A round battery cell lies loose in a floor robot's bay and would rattle, or knock on its door when the parcel is dropped. A pad between the two has to prevent that.

- Cell: 18.4 mm across, 68 mm long, 40 g, lying along the door.
- Gap between the door's flat inner face and the cell's lowest line: 1.2 mm.
- The pad stays on the door when the owner changes the cell.
- The door must still close by hand.
- Shock: 20 N in a drop.
- Placed by hand on the line, so a millimetre or two of error should do no harm.
- 200,000 a year.

Soft foam, 2 mm thick, fills the 1.2 mm gap with 0.8 mm of squeeze. That presses the cell lightly and still lets the door close by hand.

The cell is round, so the foam touches it only where the gap is under 2 mm. That is √(9.2² − 8.4²) = 3.75 mm to each side, a strip about 7.5 mm wide. I make the pad 12 mm wide, so it can be stuck on 2 mm off centre and still back the whole strip. It is 50 mm long, which spreads a shock over most of the cell and leaves 9 mm free at each end.

The foam comes with adhesive on one face and is cut with a steel-rule die. Corners of 1 mm radius are less likely to peel when the door, with the pad on it, is taken off or put back.

The part in CadQuery (millimetres):

```python
"""Cell pad."""

import cadquery as cq

result = cq.Workplane("XY").box(12, 50, 2, centered=(True, True, False)).edges("|Z").fillet(1)
```
